A roller guide leads a hauling wire off a deck. This part closes the guide's frame at the top and holds the upper ends of two upright roller pins.

Requirements, from the middle of the frame's top:
- Two side plates stand below, 264 mm apart inside, each 12 mm thick, 120 mm deep and 170 mm high. They are fixed at the foot.
- The pins are 20 mm thick, with M10 threads in their ends. They stand at x = ±95 mm, both 29 mm to the same side of the middle.
- The wire pulls 13.5 kN and may turn 60° round a roller. Up to 8 kN of that reaches this part, sideways along x.
- Outdoors, wet. 40 a year.

With its foot fixed, the frame works as a portal, and the top has to be stiff at its corners. I weld a flat S235 plate across both side plates. It is cut from plate and painted.

It is 288 × 120 mm, flush with the outer faces of the side plates and as deep as they are, so the seams run the full depth.

A push of 8 kN at a height of 170 mm puts about 8,000 × 170 / 4 = 340 N m into each corner. A section of 120 × 12 mm has a modulus of 2,880 mm³, which gives about 118 MPa, half of the yield. The side plates have the same section.

Two 11 mm holes take the M10 bolts into the pins. Their play lets the pins find their place after welding.

CAD program (CadQuery, mm):

```python
"""Fairlead top."""

import cadquery as cq

CLEAR = {3: 3.4, 4: 4.5, 5: 5.5, 6: 6.6, 8: 9, 10: 11, 12: 13.5, 14: 15.5, 16: 17.5, 20: 22}  # holes for bolts
BASE_T = 12
FAIRLEAD_W = 264
FAIRLEAD_DEPTH = 120
ROLLER_OFFSET = 29
ROLLERS_X = 95


def plate(size, thickness, *patterns, corner=8):
    """A rectangular plate on z = 0; each pattern is a hole's diameter and its places."""
    body = cq.Workplane("XY").rect(*size).extrude(thickness)
    if corner:
        body = body.edges("|Z").fillet(corner)
    for d, points in patterns:
        body = body.cut(cq.Workplane("XY").pushPoints(points).circle(d / 2).extrude(thickness))
    return body


UPRIGHT_ROLLERS = [(-ROLLERS_X, ROLLER_OFFSET), (ROLLERS_X, ROLLER_OFFSET)]

result = plate((FAIRLEAD_W + 2 * BASE_T, FAIRLEAD_DEPTH), BASE_T, (CLEAR[10], UPRIGHT_ROLLERS), corner=3)
```
